- One of two upright webs that take the pitching moment of a drone's rear landing leg to the hull frames.
- Datum: the leg's centre along the hull, at the underside of the leg's mounting plate.
- Plate: 9 mm thick, with slots 9.3 wide and 26.3 long, centred 22 mm ahead of and behind the datum.
- End frames: 6 mm thick, inner faces 45 mm ahead and behind. Each has a slot 9.3 wide and 40.3 high, centred 32 mm up.
- A third frame, 6 mm thick, straddles the web at the datum, in a slot that reaches 67 mm up.
- Load: the leg drags with 400 N at feet 335 mm below the belly, so 67 N m falls to each web.
- Indoors in the hull, some damp.
- 60 a year.

The 67 N m leaves the web as a pair of forces at the end frames, about 96 mm apart: 700 N up at one and down at the other. Glue on a butt joint could peel under that, so the web has tenons that pass right through both frames.

Birch plywood 9 mm thick, laser-cut and varnished, fits the slots with 0.15 mm of glue on each side. A tenon 40 mm high sees about 2 MPa of shear, and 13 MPa where its edge bears on the 6 mm frame.

Two feet, 26 mm wide and 9 mm deep, fill the plate's slots and pick up the load beside the leg. Between them the lower edge rests on the plate.

The web stays one piece under the middle frame, which straddles it. Its top edge stops just inside that frame's slot.

The part in CadQuery (millimetres):

```python
"""Rear leg web, drawn flat: x runs aft along the hull, y up, z through the thickness. The brief's datum is at x = 660, y = 336.95."""

import cadquery as cq

BOND = 0.15
PLY = 6
THICK_PLY = 9
BELLY = 335
WALL = 1.8
FIREWALL_Y = -660
SADDLE_Y = -280
AFT_Y = 75
FRAME_Y = (-503, SADDLE_Y - 3, AFT_Y - PLY, 609, 657, 1097)  # front faces
FLOOR_Z = BELLY + WALL + BOND
FORE_FLOOR_Z = 404
LEG_Y = (-548, 660)
LEG_BOLTS = [(x, y) for x in (-42, 42) for y in (-22, 22)]
LEG_FRAME_Y = 705
LEG_BAYS = [(FIREWALL_Y + THICK_PLY, FRAME_Y[0]), (FRAME_Y[3] + PLY, LEG_FRAME_Y)]
WEB_Z = (FLOOR_Z + THICK_PLY + BOND, FORE_FLOOR_Z - BOND)
WEB_TENON, WEB_TENON_Z, WEB_FOOT = 40, 369, 26  # the tenons at its ends, and those in the plate
LEG_ROWS = sorted({y for _, y in LEG_BOLTS})
k = 1
front_wall = PLY

(y0, y1), (z0, z1) = LEG_BAYS[k], WEB_Z
body = cq.Workplane("XY", origin=((y0 + y1) / 2, (z0 + z1) / 2, 0)).box(
    y1 - y0 - 2 * BOND, z1 - z0, THICK_PLY
)
tenons = cq.Workplane("XY", origin=(y0 - front_wall, WEB_TENON_Z, 0)).box(
    front_wall + y1 - y0 + PLY, WEB_TENON, THICK_PLY, centered=(False, True, True)
)
feet = (
    cq.Workplane("XY")
    .pushPoints([(LEG_Y[k] + y, z0) for y in LEG_ROWS])
    .box(WEB_FOOT, 2 * THICK_PLY, THICK_PLY)
)
web = body.union(tenons).union(feet)

result = web
```
